On top of a robot's cabinet frame, under a plastic cap, one part ties the covers to the frame and carries what sits in the cap. Take x and y from the frame's middle. Rails 30 mm wide run at x = ±210, with M4 slots, and at y = ±345.

Three cover panels stand on screws at their feet; this part only holds their tops in, by upright hooks 2 mm thick and 40 mm wide that enter it from below, at (232, ±170) and (±120, ±378); their inner faces are at x = 247 and y = ±393. M4 screws from below hold the cap at x = ±55 and ±115, y = ±368, and two screen supports at x = -175 and -115, y = ±97.

A stop button's housing, 52 mm across with a 45 mm bore, stands at (128, -290) and takes 100 N from a palm. A modem has M4 feet at (30, ±61). Four stick-on aerials need metal under them, and the screen's leads pass down near x = -110. 300 a year.

The aerials want a metal ground, and everything else wants holes in one flat face, so this is a 2 mm sheet of 5052-H32, laser cut without bends. At 476 x 768 mm it stays 9 mm inside the panels.

Six slots of 2.8 x 44 mm take the hooks with a little play, so a panel lifts on by hand. They leave 4.6 mm of sheet outside them. The modem gets press-in nuts; the other M4 screws get 5 mm holes, which allow for tolerance in the cap. A 130 x 140 mm window lets the leads down, and a 45 mm hole the button's contacts.

The palm's blow lands 67 mm from one rail. If only a 100 mm strip across the 390 mm span carried it, less the 45 mm hole, the stress would be 5,550 / 36.7 = 151 MPa, still below the alloy's yield of about 195. The nearby end rail helps further.

CAD program (FreeCAD, mm):

```python
"""Roof plate."""

import math
import FreeCAD as App
import Part
from FreeCAD import Vector

WIDTH = 500
SIDE = WIDTH / 2
WALL = 3  # ABS covers
BODY_END = 396
FLANK = (65, 18)  # the end faces fall back by 18 over their last 65
BODY_CORNER, BODY_CROWN = 40, 250
ROOF_SLOPE = 21
TOP_STOP = (128, -290)
SCREEN_X = -148
STOP_WELL = (52, 45)
SCREEN_REST_Y = 97
SCREEN_REST_SCREWS = [(-30, 0), (30, 0)]
SCREEN_T = 6
BRACKET = 2
DECK_TOP = 373
CASES = {"Modem": (110, 80, 16, 5)}  # bought units: length, width, height, sockets
BAR = 30
FRAME_X = 210
CELL_H = 386
LEVELS = [DECK_TOP + BAR / 2 + k * (CELL_H + BAR) for k in range(3)]  # middles of the rails
FRAME_TOP = LEVELS[2] + BAR / 2
ROOF_T, ROOF_SCREWS = 2, [(x, y) for x in (-FRAME_X, FRAME_X) for y in (-230, 230)]
ROOF_WAY, ROOF_WAY_X = (130, 140, 15), -110
CAP_BOSS_Y = 368
CAP_BOSS_X = (-115, -55, 55, 115)
PANEL_STEP = 16
PANEL_BRACKET_W = 40
FOAM_FITTED = 3.4
CLINCH = {4: (5.4, 7.9, 2)}  # self-clinching nuts: hole, body, height
BOTH = (1, -1)


def outline(points):
    """A face inside a closed line through (u, v, corner radius)."""
    corners, stations = [Vector(u, v, 0) for u, v, r in points], []
    for k, at in enumerate(corners):
        radius = points[k][2]
        back = (corners[k - 1] - at).normalize()
        on = (corners[(k + 1) % len(corners)] - at).normalize()
        half = back.getAngle(on) / 2
        run, sag = radius / math.tan(half), radius / math.sin(half) - radius
        stations.append([at + back * run, at + (back + on).normalize() * sag, at + on * run])
    edges = []
    for k, station in enumerate(stations):
        edges.append(Part.Arc(*station).toShape())
        edges.append(Part.LineSegment(station[-1], stations[(k + 1) % len(stations)][0]).toShape())
    return Part.Face(Part.Wire(edges))


def mirrored(half):
    """The points of a right half, and back along the left one."""
    return [*half, *[(-p[0], *p[1:]) for p in half[::-1]]]


def body_plan(side=SIDE, end=BODY_END, size=1.0):
    """The cabinet from above; size scales its corners."""
    quarter = [(side, end - FLANK[1] * size, BODY_CORNER * size),
               (side - FLANK[0] * size, end, BODY_CROWN * size)]
    return outline(mirrored([*[(x, -y, r) for x, y, r in quarter[::-1]], *quarter]))


def holes(points, d):
    """Cutters for round holes right through the plate."""
    return [Part.makeCylinder(d / 2, ROOF_T + 2, Vector(x, y, FRAME_TOP - 1)) for x, y in points]


def windows(points, w, h, r):
    """Cutters for rounded rectangles right through the plate."""
    cutter = outline(mirrored([(w / 2, -h / 2, r), (w / 2, h / 2, r)])).extrude(Vector(0, 0, ROOF_T + 2))
    return [cutter.translated(Vector(x, y, FRAME_TOP - 1)) for x, y in points]


def case_feet(name):
    return [(side * (CASES[name][0] / 2 + 6), 0) for side in BOTH]


PANEL_IN = WALL + PANEL_STEP - BRACKET / 2
SIDE_PANEL_SPOTS = [(SIDE - PANEL_IN, y) for y in (-170, 170)]
END_PANEL_SPOTS = [(x, side * (BODY_END - PANEL_IN)) for side in BOTH for x in (-120, 120)]
MODEM_AT = (30, 0)  # its length runs along y
SCREEN_REST_X = SCREEN_X + (SCREEN_T + FOAM_FITTED) * math.sin(math.radians(ROOF_SLOPE))
SCREEN_RESTS = [(SCREEN_REST_X, side * SCREEN_REST_Y) for side in BOTH]

roof = body_plan(SIDE - 12, BODY_END - 12, 0.9).extrude(Vector(0, 0, ROOF_T))
roof.translate(Vector(0, 0, FRAME_TOP))

# the panels hook in here
cutters = windows(SIDE_PANEL_SPOTS, BRACKET + 0.8, PANEL_BRACKET_W + 4, 1)
cutters += windows(END_PANEL_SPOTS, PANEL_BRACKET_W + 4, BRACKET + 0.8, 1)

cutters += windows([(ROOF_WAY_X, 0)], *ROOF_WAY)
cutters += holes([TOP_STOP], STOP_WELL[1])
cutters += holes(ROOF_SCREWS, 5)
cutters += holes([(x, side * CAP_BOSS_Y) for side in BOTH for x in CAP_BOSS_X], 5)
cutters += holes([(x + u, y + v) for x, y in SCREEN_RESTS for u, v in SCREEN_REST_SCREWS], 5)
cutters += holes([(MODEM_AT[0] - v, MODEM_AT[1] + u) for u, v in case_feet("Modem")], CLINCH[4][0])

result = roof.cut(cutters)
Part.show(result)
```
